Heights from the floor, depths from the parting plane, in mm.

- Rear half of a waitress robot's body shell, from hem (88) to neck (1,378).
- It meets the front half at the parting plane. Half-widths there: 287 at 88, 303 at 157, 269 at 480, 194 at 760, 144 at 912, 172 at 1,150, 56 at 1,378.
- Carries a screen centred at 1,217: bezel 128 high x 194 wide, body 98 x 164, screws 114 x 180. Below it go a 22 mm stop button with a 40 mm head and a switch for a 23 mm hole; panel 4 thick at most.
- Batteries 181 wide and 167 high come out at the back, around 495. Their cover's screws are 250 apart in height; across, on the shell's outer face, the lower pair is 217 apart and the upper pair 219.
- Nothing but the controls may reach further back than 350.
- Chair knocks, weekly van transport, daily wiping.
- 300 a year.

A shell 1.29 m tall at 300 a year suits thermoforming: one tool and no heavy mould. ABS of 3 mm takes knocks and paint and suits both switches. That is the wall after forming: an outline of about 0.56 m2 is stretched to about 1.0 m2, hem end included, so a 3 mm sheet would thin to about 1.7 mm on average. A 6 mm sheet leaves about 3.4 mm. The pad stretches less; where it stays thicker than 4 mm at the switches, it is milled down from behind. The skin has 2 degrees of draft and is 320 mm deep at its fullest, near the hem.

The screen can't sit on a curved back, so a flat pad, 210 high and 220 wide, stands 128 mm behind the parting plane. Its sides slope 24 degrees, so it still draws. Its edges are rounded at 10 mm, which leaves a flat about 207 mm wide for the 194 mm bezel.

Openings are trimmed after forming:
- 100 x 166 mm for the screen's body, 1 mm clear all round.
- Holes of 22.3 and 23 mm at 1,120 high, 45 mm to each side. The stop button's head stays 13 mm below the bezel.
- A hatch opening 320 high and 200 wide, with 9.5 mm to spare on each side of a battery.
- Eight 3.4 mm screw holes for screen and cover.

The part in build123d (millimetres):

```python
"""Dress back. X is the height from the floor, Y runs to the robot's left, Z is the depth behind the parting plane."""

import math
from bisect import bisect
from functools import cache
from itertools import accumulate
from build123d import *

DRAFT = 2
GLUE = 0.16
DRESS_WALL = 3
HEM_Z = 88
NECK_Z = 1378
NECK = (56, 81, 37, 2, 2)
DRESS = [(56, 255, 263, 265, 2, 2), (76, 277, 285, 287, 2, 2), (HEM_Z, 287, 295, 297, 2, 2), (115, 299, 308, 313, 2, 2), (157, 303, 312, 320, 2, 2), (240, 299, 307, 315, 2, 2), (340, 288, 293, 296, 2, 2),
         (480, 269, 273, 256, 2, 2), (620, 242, 245, 207, 2, 2), (760, 194, 202, 158, 2.1, 2.05), (860, 158, 160, 118, 2.2, 2.15),
         (912, 144, 141, 101, 2.3, 2.2), (930, 151, 148, 107, 2.35, 2.2), (960, 151, 148, 106, 2.4, 2.25), (978, 145, 144, 100, 2.45, 2.25),  # the belt
         (1030, 157, 167, 107, 2.6, 2.35), (1095, 168, 200, 117, 2.8, 2.5), (1150, 172, 220, 122, 2.9, 2.6), (1215, 171, 198, 120, 3, 2.7),
         (1280, 168, 143, 106, 3.1, 2.8), (1322, 165, 106, 85, 3.1, 2.8), (1343, 148, 91, 63, 2.8, 2.6), (1353, 108, 86, 50, 2.4, 2.2), (1359, 68, 83, 42, 2.1, 2),
         *((z, *NECK) for z in (1369, 1373, NECK_Z, 1390))]
HATCH_OPENING = (320, 200, 25)
HATCH_Z = 495
HATCH_SCREWS = (250, 224)
PAD, PAD_Z, PAD_X, PAD_DRAFT, PAD_EDGE, PAD_BLEND = (210, 220, 22), 1187, 128, 24, 10, 8  # flat on the back for the controls
SCREEN_BODY = (98, 164, 25)
SCREEN_SCREWS = (114, 180)
SCREEN_Z = 1217
SWITCH_Y, SWITCH_Z, STOP_HOLE = 45, 1120, 22.3  # 22 mm stop button
ROCKER_HOLE = 23  # hole in the panel
M3 = 3.4


def blend(rows):
    """A function of the run along the rows that passes through them and never overshoots, and the run at each row."""
    steps = [math.hypot(b[0] - a[0], max(abs(b[1] - a[1]), abs(b[2] - a[2]))) for a, b in zip(rows, rows[1:])]
    rates = [[(v - u) / h for u, v in zip(a, b)] for a, b, h in zip(rows, rows[1:], steps)]
    slopes = [rates[0], *([2 * p * q / (p + q) if p * q > 0 else 0 for p, q in zip(a, b)] for a, b in zip(rates, rates[1:])), rates[-1]]
    runs = [0, *accumulate(steps)]

    def row(s):
        k = min(max(bisect(runs, s) - 1, 0), len(steps) - 1)
        t, h = (s - runs[k]) / steps[k], steps[k]
        return [(1 + 2 * t) * (1 - t) ** 2 * a + t * (1 - t) ** 2 * h * p + t * t * (3 - 2 * t) * b + t * t * (t - 1) * h * q for a, b, p, q in zip(rows[k], rows[k + 1], slopes[k], slopes[k + 1])]
    return row, runs


def half(table, side):
    """Rows (station, half width, depth, fullness) of a table's first (0) or second (1) half."""
    return tuple((r[0], r[1], r[2 + side], r[4 + side]) for r in table)


def rim_point(row, turn):
    """A point of a section across X, from +Y (turn 0) over +Z to -Y (turn 180)."""
    x, wide, deep, n = row
    c, s = math.cos(math.radians(turn)), math.sin(math.radians(turn))
    r = (abs(c) ** n + abs(s) ** n) ** (-1 / n)
    return Vector(x, wide * r * c, deep * r * s)


def skin_point(row, run, turn, out=0):
    """The point so far outside the skin, with draft toward Z, and the skin's normal there."""
    along = rim_point(row(run + 1), turn) - rim_point(row(run - 1), turn)
    across = rim_point(row(run), turn + 0.5) - rim_point(row(run), turn - 0.5)
    point, normal = rim_point(row(run), turn), across.cross(along).normalized()
    return point + normal * out - Vector(normal.X, normal.Y) * (point.Z * math.tan(math.radians(DRAFT))), normal


@cache
def skin(rows, out=0.0):
    """One half as a solid along X, half a bond line above Z = 0, grown by out."""
    row, runs = blend(rows)
    stations = [a + (b - a) * k / n for a, b in zip(runs, runs[1:]) for n in [max(2, min(round((b - a) / 14), 3))] for k in range(n)] + [runs[-1]]
    sections = []
    for run in stations:
        points = [skin_point(row, run, turn, out)[0] for turn in (*range(0, 181, 9), 0.18, 179.82)]
        if run in (stations[0], stations[-1]):  # flat ends; the small ones, which close a shell, have draft
            closes = (-1 if run == stations[0] else 1) * (row(run)[1] < 20)
            points = [Vector(row(run)[0] + closes * (out - math.tan(math.radians(DRAFT)) * p.Z), p.Y, p.Z) for p in points]
        slopes = [(points[21] - points[0]) * 1000, (points[20] - points[22]) * 1000]
        points = [p + Vector(0, 0, GLUE / 2) for p in points[:21]]
        sections.append(Wire([Edge.make_spline(points, slopes, parameters=[k / 20 for k in range(21)], scale=False)]))
    surface = Shell.make_loft(sections[::-1] if rows[0][1:] == rows[1][1:] else sections).face()  # from the curved end
    rims, arches = surface.edges().sort_by(Axis.Z)[:2], surface.edges().sort_by(Axis.Z)[2:]
    chords = [Edge.make_line(arch @ 0, arch @ 1) for arch in arches]
    return Solid(Shell([surface, Face(Wire([*rims, *chords])), *(Face(Wire(pair)) for pair in zip(arches, chords))])).fix()


def slab(x=(-2000, 2000), y=(-2000, 2000), z=(-2000, 2000)):
    return Solid.make_box(x[1] - x[0], y[1] - y[0], z[1] - z[0], Plane((x[0], y[0], z[0])))


def shell(outer, room, **limits):
    """What lies between two halves, within the limits."""
    return (outer & slab(**limits)) - room


def run_at(rows, station):
    """The run at which the rows reach a station."""
    row, runs = blend(rows)
    low, high = 0, runs[-1]
    for _ in range(40):
        low, high = ((low + high) / 2, high) if row((low + high) / 2)[0] < station else (low, (low + high) / 2)
    return low


def seat(rows, station, y, out=0):
    """A plane that touches the skin near this station and y, lifted by out; the draft moves it in by a few mm."""
    row, run, low, high = blend(rows)[0], run_at(rows, station), 0, 180
    for _ in range(40):
        low, high = ((low + high) / 2, high) if rim_point(row(run), (low + high) / 2).Y > y else (low, (low + high) / 2)
    near = lambda along, across: skin_point(row, run + along, low + across, out)[0]
    return Location(Plane(near(0, 0), z_dir=(near(0, 1) - near(0, -1)).cross(near(2, 0) - near(-2, 0))))


def grid(a, b):
    return [(i * a / 2, j * b / 2) for i in (1, -1) for j in (1, -1)]


DRESS_BACK = half(DRESS, 1)


def hatch_seats(out=0):
    return [seat(DRESS_BACK, HATCH_Z + x, y) * Pos(0, 0, out) for x, y in grid(*HATCH_SCREWS)]


@cache
def back_body(out):
    """The back of the dress with its flat for the controls."""
    inset = out * (1 - math.sin(math.radians(PAD_DRAFT))) / math.cos(math.radians(PAD_DRAFT))
    with BuildPart() as pad:
        with BuildSketch(Plane.XY.offset(PAD_X + out)):
            with Locations((PAD_Z, 0)):
                RectangleRounded(PAD[0] + 2 * inset, PAD[1] + 2 * inset, PAD[2] + inset)
        extrude(amount=-0.5 * PAD_X, taper=-PAD_DRAFT)
        fillet(pad.edges().group_by(Axis.Z)[-1], PAD_EDGE + out)
    body = (skin(DRESS_BACK, out) + pad.part).solid()
    return body.fillet(PAD_BLEND - out, body.faces().sort_by(SortBy.AREA)[-1].inner_wires()[0].edges())


def screen_seats(out=0):
    return [Pos(SCREEN_Z + x, y, PAD_X + out) for x, y in grid(*SCREEN_SCREWS)]


def back_openings():
    with BuildSketch() as openings:
        with Locations((HATCH_Z, 0)):
            RectangleRounded(*HATCH_OPENING)
        with Locations((SCREEN_Z, 0)):
            RectangleRounded(SCREEN_BODY[0] + 2, SCREEN_BODY[1] + 2, 4)
        with Locations((SWITCH_Z, SWITCH_Y)):
            Circle(STOP_HOLE / 2)
        with Locations((SWITCH_Z, -SWITCH_Y)):
            Circle(ROCKER_HOLE / 2)
    return openings.sketch


blank, openings = shell(back_body(0), back_body(-DRESS_WALL), x=(HEM_Z, NECK_Z)), back_openings()
with BuildPart() as dress:
    add(blank)
    extrude(openings, amount=400, mode=Mode.SUBTRACT)
    with Locations(*screen_seats(), *hatch_seats()):
        Cylinder(M3 / 2, 12, mode=Mode.SUBTRACT)

result = dress.part
```
